Design the sheet from which the stator stack of an eight-pole servo motor is built. Stacks are 110 mm long, and 3,000 are needed a year.

- Winding: twelve coils, each spanning three slots, one coil side to a slot. A side is 39 turns of 1.12 mm wire, which should fill about half of the insulated slot. Wires enter from the bore.
- Rotor: 73.6 mm across. It puts 0.32 T into the gap; the field alternates at up to 167 Hz.
- Housing: aluminium, bore 116 H7, with a groove 6.2 mm wide reaching 60.1 mm from the axis. It is fitted warm and runs some 60 K above room temperature.
- Torque to hold: 15.2 N m, also when hot.
- The sheets are welded into a stack along the outside; the seams must not stand proud.

The field alternates, so the iron has to be thin sheet. I choose 0.5 mm M400-50A: 220 sheets to a stack, 660,000 a year, which calls for a progressive die.

Twelve coils with one side to a slot need 24 slots. Each has about 90 mm² for 38 mm² of copper, which leaves room for insulation. Teeth with parallel sides, 3.6 mm wide, carry 0.32 × 9.8/3.6, or about 0.9 T, along their whole length. The mouth is 2.6 mm, so the wire drops in easily. A 75 mm bore leaves 0.7 mm to the rotor.

The outside is 116.09 mm for a shrink fit. Heat takes about 0.077 mm of that 0.09, so friction can't be trusted alone. A 6 mm nose enters the housing's groove and takes the torque. Four round notches sink the weld seams; they lie behind teeth, where the ring is deepest.

The model, in CadQuery:

```python
"""Stator lamination."""

import math
import cadquery as cq

HOUSING_BORE = 116
SHEET = 0.5
STATOR_BORE, SHRINK_FIT = 75, 0.09
NOSE_W = 6
NOSE_TIP = 59.7
SLOTS, TOOTH_W, SLOT_MOUTH, SLOT_TOP, SLOT_FLOOR = 24, 3.6, 2.6, 38.7, 51
SEAMS, SEAM_R = 4, 1.5  # grooves for the stack's weld seams


def polar(r, angle):
    return r * math.cos(math.radians(angle)), r * math.sin(math.radians(angle))


SLOT_ANGLE = 360 / SLOTS


def slot_half(x):
    """Half the width of the slot that lies along x, between teeth with parallel sides."""
    a = math.radians(SLOT_ANGLE / 2)
    return x * math.tan(a) - TOOTH_W / 2 / math.cos(a)


SLOT_MIDDLE = (SLOT_FLOOR + TOOTH_W / 2) / (1 + math.sin(math.radians(SLOT_ANGLE / 2)))  # of its round floor


def stator_slot():
    u, v = polar(SLOT_FLOOR - SLOT_MIDDLE, 90 + SLOT_ANGLE / 2)
    return (
        cq.Workplane("XY")
        .moveTo(STATOR_BORE / 2 - 1, SLOT_MOUTH / 2)
        .lineTo(STATOR_BORE / 2 - 1, -SLOT_MOUTH / 2)
        .lineTo(SLOT_TOP, -SLOT_MOUTH / 2)
        .lineTo(SLOT_TOP, -slot_half(SLOT_TOP))
        .lineTo(SLOT_MIDDLE + u, -v)
        .threePointArc((SLOT_FLOOR, 0), (SLOT_MIDDLE + u, v))
        .lineTo(SLOT_TOP, slot_half(SLOT_TOP))
        .lineTo(SLOT_TOP, SLOT_MOUTH / 2)
        .close()
        .extrude(SHEET)
        .val()
    )


STATOR_OD = HOUSING_BORE + SHRINK_FIT

nose = (
    cq.Workplane("XY")
    .box(NOSE_TIP, NOSE_W, SHEET, centered=(False, True, False))
    .edges("|Z")
    .fillet(0.8)
)
bore = cq.Workplane("XY").circle(STATOR_BORE / 2).extrude(SHEET)
slot = stator_slot()
slots = cq.Workplane("XY").polarArray(0, 0, 360, SLOTS).eachpoint(lambda loc: slot.moved(loc))
seams = (
    cq.Workplane("XY")
    .polarArray(STATOR_OD / 2, 45 + SLOT_ANGLE / 2, 360, SEAMS)
    .circle(SEAM_R)
    .extrude(SHEET)
)

result = (
    cq.Workplane("XY")
    .circle(STATOR_OD / 2)
    .extrude(SHEET)
    .union(nose)
    .cut(bore)
    .cut(slots)
    .cut(seams)
)
```
